Two of these rails span the lower frame of a one-person test multirotor and carry most of what sits in it. The frame's side rails face each other 1,020 mm apart. An M8 screw comes through each side rail on this rail's axis and reaches 19 mm into its end.

From the middle of the span, the seat's rails rest on top at ±210 mm, equipment trays at ±345 and ±490 mm, and a deck hangs below at ±110 mm. All are held with M6 screws, and the trays and deck will be moved now and then. The top must be flat and 30 mm above the underside.

A hard landing puts 600 N at each seat rail, 340 N on each side from the trays (centred at ±418 mm) and 50 N at each deck fixing. Four a year, for dry indoor use.

Fixings on top and below that may move call for slots on both faces. A 30 x 30 slotted profile in 6063-T6 gives them at the required height, without drilling. The rail is simply sawn to 1,020 mm.

Each end's central port is tapped M8, 22 mm deep, which leaves 3 mm beyond the 19 mm of screw. The joint needs no bracket.

With the ends taken as free to turn, the landing moment at mid-span is 600 x 0.30 + 340 x 0.092 + 50 x 0.40 = 231 N m. The profile's section modulus is about 2,080 mm³, so the stress is 111 MPa against a yield of about 170 MPa. With no cross holes, the full section is there to take it.

The part in FreeCAD (millimetres):

```python
"""Deck rail."""

import FreeCAD as App
import Part
from FreeCAD import Vector

ROTOR_X = 600
BEAM = 60
CORNER_R = 2
SLOT_8 = (8, 2, 16.5, 5, 9, 8.75)  # mouth, lip, wide, shoulder, floor, deep
RAIL, PORT_D, PORT_TAP = 30, 6.8, 22  # 30 series, slot 8
CORNER_X = ROTOR_X - BEAM / 2 - RAIL / 2
LOW_SIDE_X = CORNER_X - RAIL
LENGTH = 2 * LOW_SIDE_X - RAIL


def slot_outline(slot, face):
    mouth, lip, wide, shoulder, floor, deep = slot
    half = [(face + 1, mouth), (face - lip, mouth), (face - lip, wide), (face - shoulder, wide), (face - deep, floor)]
    return [(y, w / 2) for y, w in half] + [(y, -w / 2) for y, w in reversed(half)]


def bore(radius, y, z):
    return Part.makeCylinder(radius, LENGTH, Vector(-LENGTH / 2, y, z), Vector(1, 0, 0))


rail = Part.makeBox(LENGTH, RAIL, RAIL, Vector(-LENGTH / 2, -RAIL / 2, -RAIL / 2))
rail = rail.makeFillet(CORNER_R, [e for e in rail.Edges if abs(e.Length - LENGTH) < 1e-6])

points = [Vector(-LENGTH / 2, y, z) for y, z in slot_outline(SLOT_8, RAIL / 2)]
slot = Part.Face(Part.makePolygon(points + points[:1])).extrude(Vector(LENGTH, 0, 0))
for angle in (0, 90, 180, 270):
    rail = rail.cut(slot.rotated(Vector(0, 0, 0), Vector(1, 0, 0), angle))

rail = rail.cut(bore(PORT_D / 2, 0, 0))
corner = (RAIL - 6.8) / 2
for y in (-corner, corner):
    for z in (-corner, corner):
        rail = rail.cut(bore(1.8, y, z))

for s in (-1, 1):
    rail = rail.cut(Part.makeCylinder(4, PORT_TAP, Vector(s * LENGTH / 2, 0, 0), Vector(-s, 0, 0)))  # M8

result = rail
Part.show(result)
```
